Shaft of a 750 W servo motor, which carries rotor, bearings and encoder disc. Positions are in mm behind the mounting face; negative is in front.
- Machine end: 16 h6 to −40, key 5 × 5 × 30 flush with the end. The machine's hub seats at −3.5, clear of the seal cover, whose front face is at −2.7.
- Lip seal for a 20 mm shaft, running at 0.8.
- Front bearing 20 × 47 × 14 from 8 to 22, slid on from the front and held there by a 20 × 1.2 circlip.
- Rotor core: 22 H5 bore, 30 outside, from 31.5 to 90.5; no key.
- Rear bearing 15 × 35 × 11 from 101.
- Encoder hub: 7 mm bore, from 119 to 135.5, pulled on by an M3 screw and washer. It must seat repeatably.
- Loads: 392 N radial at −35, 147 N thrust either way, 7.1 N m peak, 4,000 rpm.
- 30,000 a year.

Bending is worst at the hub's shoulder: 392 N × 31.5 mm on a 16 mm section is 31 MPa. C45 carries that easily, even doubled for the sharp corner. The shaft is turned from bar, the keyway milled, the seal track hardened and the seats ground between centres.

The front bearing has to pass over the seal's track, so the track is 19.8 mm instead of 20. That costs the lip a little pressure. A cone from 18 mm leads the seal on. The circlip groove is the standard 19 × 1.3.

A 26 mm collar between 22 and 31.5 stops the bearing on one side and the core on the other. The core seat is 22.028 mm. If tolerances leave only 0.010 mm of interference, friction still holds about 95 N m.

The encoder hub seats on a 12 mm shoulder. Its 6.995 mm stub ends at 135, half a millimetre inside the hub, so the washer presses on the hub and not on the shaft.

CAD program (FreeCAD, mm):

```python
"""Shaft."""

import math
import FreeCAD as App
import Part
from FreeCAD import Vector

LEAD_IN = 0.5
PITCH = {2.5: 0.45, 3: 0.5, 4: 0.7}
FRONT_BEARING, FRONT_BEARING_AT = (20, 47, 14, 28.6), 8  # 6204
REAR_BEARING, REAR_BEARING_AT = (15, 35, 11, 21.4), 101  # 6202
FRONT_SEAT_END, REAR_SEAT_END = FRONT_BEARING_AT + FRONT_BEARING[2], REAR_BEARING_AT + REAR_BEARING[2]
GROOVE_D = 19
GROOVE_W = 1.3
SHAFT_D, SHAFT_OUT, SHOULDER_OUT = 16, 40, 3.5  # the shoulder stands 0.8 proud of the seal cover
TRACK_D, TRACK_CONE, CLIP_LAND = 19.8, (18, 1.6), (19.97, 1.5)  # the bearing passes clear over the seal's track
KEY_W = 5
KEY_L = 30
KEY_DEPTH = 3
CENTRE_D, CENTRE_DEPTH, CENTRE_MOUTH = 2, 4.5, 3.6
END_THREAD, END_MOUTH = (8, 10), 4.6  # the rear centre is tapped M3
BEARING_FIT, CORE_FIT, KEY_FIT = 0.01, 0.028, 0.02  # interferences
COLLAR_D, CORE_BORE, NECK_D, STOP_D, STUB_D, SHAFT_END = 26, 22, 19, 12, 6.995, 135
STACK_L = 59
STACK_AT = 31.5
STACK_END = STACK_AT + STACK_L
HUB_AT = 119


def turned(*corners):
    """A solid of revolution from (diameter, z) corners."""
    points = [Vector(d / 2, 0, z) for d, z in corners]
    section = Part.Face(Part.makePolygon(points + points[:1]))
    return section.revolve(Vector(0, 0, 0), Vector(0, 0, 1), 360)


def drill_point(d, angle=140):
    return d / 2 / math.tan(math.radians(angle / 2))


def tapped_hole(d, depth, end):
    core = d - PITCH[d]
    return turned((0, 0), (d, 0), (d, depth), (core, depth), (core, end), (0, end + drill_point(core)))


def shaft_profile(stock=0):
    """(diameter, z) from front to rear, with grinding stock on the diameters that fit."""
    end, land, stub, c = SHAFT_D + stock, CLIP_LAND[0] + stock, STUB_D + stock, LEAD_IN
    front, rear = (b[0] + BEARING_FIT + stock for b in (FRONT_BEARING, REAR_BEARING))
    core, groove, run = CORE_BORE + CORE_FIT + stock, FRONT_BEARING_AT - GROOVE_W, c + stock / 2
    (cone_d, cone_l), land_at = TRACK_CONE, groove - CLIP_LAND[1]
    track = land if stock else TRACK_D  # turned as one with the circlip's land
    return [(end - 2 * run, -SHAFT_OUT), (end, run - SHAFT_OUT), (end, -SHOULDER_OUT), (cone_d, -SHOULDER_OUT),
            (track, cone_l * (track - cone_d) / (TRACK_D - cone_d) - SHOULDER_OUT), (track, land_at), (land, land_at), (land, groove),
            (GROOVE_D, groove), (GROOVE_D, FRONT_BEARING_AT), (front, FRONT_BEARING_AT), (front, FRONT_SEAT_END),
            (COLLAR_D, FRONT_SEAT_END), (COLLAR_D, STACK_AT),
            (core, STACK_AT), (core, STACK_END + 2 - run), (core - 2 * run, STACK_END + 2), (NECK_D, STACK_END + 2),
            (NECK_D, REAR_BEARING_AT), (rear, REAR_BEARING_AT), (rear, REAR_SEAT_END + c - run),
            (rear - 2 * run, REAR_SEAT_END + c), (STOP_D, REAR_SEAT_END + c), (STOP_D, HUB_AT),
            (stub, HUB_AT), (stub, SHAFT_END - run), (stub - 2 * run, SHAFT_END)]


shaft = turned((0, drill_point(CENTRE_MOUTH, 60) - SHAFT_OUT), (CENTRE_MOUTH, -SHAFT_OUT), *shaft_profile(),
               (END_MOUTH, SHAFT_END), (0, SHAFT_END - drill_point(END_MOUTH, 60)))

centre = turned((0, 0), (CENTRE_D, 0), (CENTRE_D, CENTRE_DEPTH), (0, CENTRE_DEPTH + drill_point(CENTRE_D)))
centre.translate(Vector(0, 0, -SHAFT_OUT))
shaft = shaft.cut(centre)

thread = tapped_hole(3, *END_THREAD)
thread.rotate(Vector(0, 0, 0), Vector(1, 0, 0), 180)
thread.translate(Vector(0, 0, SHAFT_END))
shaft = shaft.cut(thread)

# keyway 5 P9, open at the front end
key_x, key_r = SHAFT_D / 2 - KEY_DEPTH, (KEY_W - KEY_FIT) / 2
key_end, key_open = KEY_L - SHAFT_OUT, -SHAFT_OUT - KEY_W
sides = Part.makePolygon([Vector(key_x, -key_r, key_end - key_r), Vector(key_x, -key_r, key_open),
                          Vector(key_x, key_r, key_open), Vector(key_x, key_r, key_end - key_r)])
round_end = Part.Arc(Vector(key_x, key_r, key_end - key_r), Vector(key_x, 0, key_end),
                     Vector(key_x, -key_r, key_end - key_r)).toShape()
keyway = Part.Face(Part.Wire(sides.Edges + [round_end])).extrude(Vector(2 * KEY_DEPTH, 0, 0))  # runs out clear of the shaft
shaft = shaft.cut(keyway)

result = shaft
Part.show(result)
```
